When a robot loses power, a pin jumps up beside the elbow's motor shaft, and this piece on the shaft must run into it within 1.5° of joint travel, through a 101:1 gear, and so brake the joint. With the shaft axis and the piece's seat as datum, the pin stands at 45 mm radius; the underside of its 10 mm head, 2 mm thick, rises from 3 mm below the seat to level with it, and while power is on only its 3.4 mm stem passes the piece. Springs clamp the piece with 700 N against a 29 mm seat ring, on a 19.97 mm shaft, so that it slips at 2.1 N m; it may be struck at 3,030 rpm, runs dry, and is needed 4,000 times a year.

Two arms would let the joint run 180 / 101 = 1.8°. Three give 1.2°, so it is a three-armed star.

The tips reach 42.6 mm radius: 0.7 mm clear of the stem, and 2.6 mm over the raised head. The hub, 30 mm across, covers the seat ring, and its 20.3 mm bore turns freely when the star slips.

Slip spares the gear, but the star's own energy goes into the arm that strikes. At about 4.8 × 10⁻⁶ kg m² and 317 rad/s that is 0.2 J. A stiff arm would take it as a sharp blow, so the arms are springs. They narrow from 8 mm at the root to 4.8 mm and 2.2 mm at the tip, which spreads the stress. With an estimated 750 N at the tip, the stress is highest 17.3 mm in from the pin, where the arm is 6.5 mm wide: 750 × 17.3 / (1.5 × 6.5² / 6) = 1,230 MPa.

That needs hardened 42CrMo4. The 1.5 mm sheet is blanked in a compound die, then hardened.

The part in CadQuery (millimetres):

```python
"""Medium brake star."""

import math
import cadquery as cq

STAR_TEETH, STAR_TIP_W, STAR_WAIST = 3, 2.2, (0.65, 0.6)  # the waist's place along an arm, and its width over the root's
PIN_STEM_D = 3.4

tail_d = 20  # the rotor shaft in the brake
star_size = (15, 8, 1.5)  # hub radius, width of an arm's root, thickness
pin_r = 45


def polar(r, degrees):
    return r * math.cos(math.radians(degrees)), r * math.sin(math.radians(degrees))


def spaced(count, start=0):
    return [start + 360 * k / count for k in range(count)]


def star_outline():
    """Corners (x, y, radius) of the star. Its arms are springs: one that meets the pin at full speed takes the star's 0.2 J by bending under 1, at 750 N and 1250 MPa at most."""
    hub, root, _ = star_size
    tip, half = pin_r - PIN_STEM_D / 2 - 0.7, 180 / STAR_TEETH
    flank = [(hub + STAR_WAIST[0] * (tip - hub), STAR_WAIST[1] * root / 2, 20), (hub + 1, root / 2, 7)]
    tangent = math.degrees(math.atan2(root / 2, hub + 1) + math.acos(hub / math.hypot(hub + 1, root / 2)))
    between = (*polar(hub / math.cos(math.radians(half - tangent)), half), hub)
    side = [(tip, STAR_TIP_W / 2, 1), *flank]
    arm = [*((x, -y, r) for x, y, r in reversed(side)), *side, between]
    return [
        (*polar(math.hypot(x, y), math.degrees(math.atan2(y, x)) + a), r)
        for a in spaced(STAR_TEETH)
        for x, y, r in arm
    ]


star_bore = tail_d + 0.3

corners = star_outline()
points = [(x, y) for x, y, _ in corners]

star = cq.Sketch().polygon([*points, points[0]])
for x, y, r in corners:
    star = star.reset().vertices(cq.selectors.NearestToPointSelector((x, y, 0))).fillet(r)
star = star.reset().circle(star_bore / 2, mode="s")

result = cq.Workplane("XY").placeSketch(star).extrude(star_size[2])
```
